- Ties a vertical arm's two guide blocks to the side of a horizontal beam. Beam, head plate and guide blocks all meet it in one plane.
- Datum: the arm's axis (y = 0) at the beam's mid-height (z = 0).
- Beam: M8 at y -230 and -185, z ±74. It is 180 mm high.
- Head plate's edge: two 8 mm dowels at y -140, z ±50.
- Guide blocks: centres at y 0, z 10 and -160; each has four M6 on 35 x 35 mm, a steel body 58 mm long, and is 48 mm wide.
- Four M12 x 1 switches at (-27, -105), (27, -90), (27, -60) and (-27, -45), with 18 mm nuts.
- Tie plates bear on the upper edge at z 90 and the lower at z -169, with M6 at y -68 and -45.
- Up to 4 kN on a block, in either direction.
- 150 a year; edges are within reach of hands.

With beam, head plate and guide blocks in one plane, the cheek can be a flat plate, milled from 20 mm 6061 on a vacuum table. Both guide blocks then sit on a single face, which keeps them in line.

The 20 mm comes from the edges: M6 threads for the tie plates run into them and leave 7 mm of metal to each side. It also lets M8 heads sink 9 mm with 11 mm left beneath.

The outline follows the load. It is as high as the beam where it is bolted on, then steps down to z -169 for the lower tie plate. A lobe goes on to z -192, 3 mm past the lower block's steel body. The front edge at y 42 clears the switch nuts.

Of the two dowel holes one is a slot, so spacing errors don't matter. The switches screw straight into the plate. Tumbling breaks the edges.

The part in CadQuery (millimetres):

```python
"""Guide cheek."""

import cadquery as cq

LEAD_IN = 0.5
PITCH = {3: 0.5, 4: 0.7, 5: 0.8, 6: 1, 8: 1.25, 10: 1.5, 16: 2, 20: 2.5}
CLEAR = {3: 3.4, 4: 4.5, 5: 5.5, 6: 6.6, 8: 9, 10: 11, 16: 17.5, 20: 22}
SINK = {3: 6.5, 4: 8, 5: 10, 6: 11, 8: 15}
VERTICAL_RANGE = (-1200, 200)
LIFT_OVERTRAVEL = 6
BUFFER = {"Buffer": (47, 41, 20, 160, 60), "Lift buffer": (50, 45, 22, 220, 75)}  # diameter, length, stroke, joules, grams
BLOCK = {25: (40, 5.5, 48, 84, 58, (35, 35), 8), "25 long": (40, 5.5, 48, 104.6, 78.6, (50, 35), 8), 20: (30, 4.6, 44, 77.5, 50.5, (36, 32), 6)}
KICK_Z = 700
KICK_H = 180
KICK_NOSE = 250
HEAD_T = 20
ARM_Y = 400
ARM_BOTTOM = 265
ARM_BLOCK_Z = (540, 710)
CHEEK_T = 20
TIE_PLATE_T = 15
GUIDE_CHEEK_BACK, GUIDE_CHEEK_KNEE, GUIDE_CHEEK_FRONT, GUIDE_CHEEK_LOBE = 155, 322, 442, (373, 508)
LIFT_SWITCHES = [(-27, 595), (27, 610), (27, 640), (-27, 655)]  # limit, arm up, home, limit
HEAD_BOTTOM = ARM_BOTTOM + VERTICAL_RANGE[1] + LIFT_OVERTRAVEL + BUFFER["Lift buffer"][1] + TIE_PLATE_T


def tap(body, plane, places, size, depth):
    """A blind thread, drilled three pitches deeper."""
    pitch = PITCH[size]
    thread = cq.Workplane(plane).pushPoints(places).circle(size / 2).extrude(-depth)
    core = cq.Workplane(plane).pushPoints(places).circle((size - pitch) / 2).extrude(-(depth + 3 * pitch))
    return body.cut(thread).cut(core)


along, across = BLOCK[25][5]
GUIDE_CHEEK_HOLES = [(y - ARM_Y, z) for y in (170, 215) for z in (-74, 74)]
ARM_BLOCK_HOLES = [(j * across / 2, z - KICK_Z + i * along / 2) for z in ARM_BLOCK_Z for i in (-1, 1) for j in (-1, 1)]
GUIDE_CHEEK_DOWELS = [(z, KICK_NOSE + HEAD_T / 2 - ARM_Y) for z in (-50, 50)]
TIE_PLATE_HOLES = [(y - ARM_Y, 0) for y in (332, 355)]

back, knee, front, lobe = (y - ARM_Y for y in (GUIDE_CHEEK_BACK, GUIDE_CHEEK_KNEE, GUIDE_CHEEK_FRONT, GUIDE_CHEEK_LOBE[0]))
half, bottom, lowest = KICK_H / 2, HEAD_BOTTOM - KICK_Z, GUIDE_CHEEK_LOBE[1] - KICK_Z

# a corner's third number is its radius
corners = [(back, -half, 6), (knee, -half, 15), (knee, bottom, 0), (lobe, bottom, 8.5),
           (lobe, lowest, 6), (front, lowest, 6), (front, half, 20), (back, half, 6)]
cheek = cq.Workplane("YZ").polyline([(y, z) for y, z, _ in corners]).close().extrude(CHEEK_T)
for y, z, radius in corners:
    if radius:
        cheek = cheek.edges(cq.selectors.NearestToPointSelector((CHEEK_T / 2, y, z))).fillet(radius)

outer = cq.Workplane("YZ", origin=(CHEEK_T, 0, 0))
inner = cq.Workplane("ZY")

cheek = cheek.copyWorkplane(outer).pushPoints(GUIDE_CHEEK_HOLES).cboreHole(CLEAR[8], SINK[8], 9)
cheek = cheek.copyWorkplane(outer).pushPoints(ARM_BLOCK_HOLES).cboreHole(CLEAR[6], SINK[6], 7)

# For two dowels: an H7 bore with a lead-in, and a slot that points at it
first, second = GUIDE_CHEEK_DOWELS
cheek = cheek.copyWorkplane(inner).pushPoints([first]).cskHole(8, 8 + 2 * LEAD_IN, 90)
cheek = cheek.copyWorkplane(inner).pushPoints([second]).slot2D(2 + 8, 8).cutBlind(-CHEEK_T)

cheek = cheek.copyWorkplane(outer).pushPoints([(y, z - KICK_Z) for y, z in LIFT_SWITCHES]).hole(12)  # M12 x 1

# On the upper (1) and lower (-1) edges, for the tie plates
for way, height in ((1, half), (-1, bottom)):
    edge = cq.Plane(origin=(CHEEK_T / 2, 0, height), xDir=(0, 1, 0), normal=(0, 0, way))
    cheek = tap(cheek, edge, TIE_PLATE_HOLES, 6, 14)

result = cheek
```
